- Two of these per machine, 400,000 a year, carry the front of a robot vacuum and push it along.
- Datum: the wheel's mid-plane and axis.
- Axle: knurled steel, 2.5 mm; it ends 4 mm outboard of the mid-plane.
- The turret's bearing face is 5.5 mm inboard and must not be rubbed.
- Tyre: rubber, 28 mm outside, 9.4 mm wide, relaxed bore 23.5 mm, with a central inner groove of 24.7 mm. It is stretched on by hand and must not creep sideways.
- The wheel also swings about an upright axis 24 mm inboard, in a well of radius 34.9 mm.
- Loads: 8 N, and 69 mN m at stall.
- Hard floors, dust, damp cloth behind.

The wheel has to find its place on the axle by itself, hold a stretched tyre and stay clear of the bearing. ABS, from a plain mould that parts at the mid-plane, does this cheaply.

- The rim is 24 mm across, so it stretches the tyre's bore by 2%.
- A rib 25.2 mm across and 1.8 mm wide sits in the tyre's groove and stops it from walking off. The mould's gate lies on this rib, under the rubber.
- The bore is blind, 2.46 mm across and 9.2 mm deep. The axle's end meets its bottom, which fixes the track without a gauge.
- The hub is 10.4 mm long and ends 5.2 mm inboard, 0.3 mm from the bearing.
- Rim and hub are joined by a web of 1.6 mm, close to the rim's thickness, so that the wheel cools evenly.

The model, in FreeCAD:

```python
"""Drive wheel."""

import math
import FreeCAD as App
import Part
from FreeCAD import Vector

THIN = 1.5
THIN_COVE = THIN / 2
GRIP = 0.02
LEAD = 0.3  # chamfer at the mouth of a bore
WHEEL_W = 10
WHEEL_X = 24
RIM_D = 24
AXLE_D = 2.5
AXLE_L = 56


def bore(d, mouth, end, lead=LEAD):
    """A hole for a shaft, with a lead-in."""
    way = math.copysign(1, end - mouth)
    return turned((0, mouth), (d / 2 + lead, mouth), (d / 2, mouth + lead * way), (d / 2, end), (0, end))


def turned(*points):
    """Revolves a profile of (radius, z) about z."""
    corners = [Vector(r, 0, z) for r, z in points]
    profile = Part.Face(Part.makePolygon(corners + corners[:1]))
    return profile.revolve(Vector(0, 0, 0), Vector(0, 0, 1), 360)


r, half = RIM_D / 2, WHEEL_W / 2
web = 0.8
side = [(0, half + 0.2), (3, half + 0.2), (3.15, web), (r - THIN - 0.1, web), (r - THIN, half), (r - 0.3, half), (r, 3.6), (r, 1), (r + 0.5, 0.9)]
wheel = turned(*side, (r + 0.6, 0), *[(x, -z) for x, z in reversed(side)])

# coves where the web meets the hub and the rim
coves = [e for e in wheel.Edges if isinstance(e.Curve, Part.Circle) and abs(abs(e.Curve.Center.z) - web) < 1e-4]
wheel = wheel.makeFillet(THIN_COVE, coves)

wheel = wheel.cut(bore(AXLE_D - 2 * GRIP, -half - 0.2, AXLE_L / 2 - WHEEL_X))

result = wheel
Part.show(result)
```
